The toy's gyro is a light plastic drum, and this part gives it its inertia: at least 5e-5 kg m², for no more than 45 g. It spins at up to 5,400 rpm and must run true with little balancing.

Datum is the drum's inner face, z 0, with the part lying below it. Six radial ribs, 60° apart, centre it from inside. Their ends lie on a radius of 35.93 mm at z 0 and lean inward by 2° down to z -5.5. Between part and drum face each rib carries on outward as a key 1.1 mm wide and 1.5 mm high. The drum's outer wall has an inner radius of 39.13 mm at z 0, growing 1° downward, and must not be touched. A sprung disc presses up at z -8.2 with about 28 N. 100,000 a year.

With radius and height both limited, density decides. Zinc die casts cheaply to close sizes, so the ring needs no machining.

It is 78.1 mm outside, 71.2 mm in the bore and 8.2 mm high, about 6.2 cm³ or 41 g. At a mean radius of 37.4 mm that gives 0.041 × 0.0374² = 5.7e-5 kg m². Spinning at 5,400 rpm stresses it by only ρv² = 6,600 × 21² = 2.9 MPa.

The bore opens by 2° toward the drum's face, matching the ribs, and is about 0.04 mm tight on them at the radius. The outside tapers by 1° and stays 0.2 mm clear of the wall. Six notches, 1.4 mm wide and 1.8 mm deep, take the keys.

Bore, outside and notches are all sunk in one die half, so they are concentric whatever the halves do. The other half is flat and forms the face for the disc. Tumbling takes off the flash.

The model, in build123d:

```python
"""Inertia ring. Zinc ring, used as cast; z = 0 is its wide face, on the disc at the brief's z -8.2. Its top, z = 8.2, meets the drum's inner face."""

from math import radians, tan
from build123d import *

DRAFT = 1
RING_D = 78.1
RING_BORE = 71.2
RING_H = 8.2
RING_LEAN = tan(radians(2))
RING_KEY_W = 1.4
RING_KEY_H = 1.8
FLY_RIBS = 6
SLOPE = tan(radians(DRAFT))


def level(z):
    return Plane.XY.offset(z)


def turned(points, mode=Mode.ADD, rounds=()):
    """A (radius, z) outline revolved about z; rounds are (corner, radius)."""
    with BuildSketch(Plane.XZ) as section:
        Polygon(*points, align=None)
        for corner, radius in rounds:
            fillet(section.vertices().sort_by_distance((*corner, 0))[0], radius)
    revolve(section.sketch, Axis.Z, mode=mode)


def ring_notches():
    """The notches in the ring's top that key it to the drum."""
    with BuildPart() as notches:
        with BuildSketch(level(RING_H - RING_KEY_H)):
            with PolarLocations((RING_BORE + RING_D) / 4, FLY_RIBS):
                Rectangle((RING_D - RING_BORE) / 2 + 1.2, RING_KEY_W)
        extrude(amount=RING_KEY_H + 0.6, taper=-4)
    return notches.part


outer, inner, notches = RING_D / 2, RING_BORE / 2, ring_notches()
with BuildPart() as ring:
    corners = (outer - RING_H * SLOPE, RING_H), (inner + RING_H * RING_LEAN, RING_H)
    turned([(inner, 0), (outer, 0), *corners], rounds=[(corner, 0.4) for corner in corners])
    add(notches, mode=Mode.SUBTRACT)

result = ring.part
```
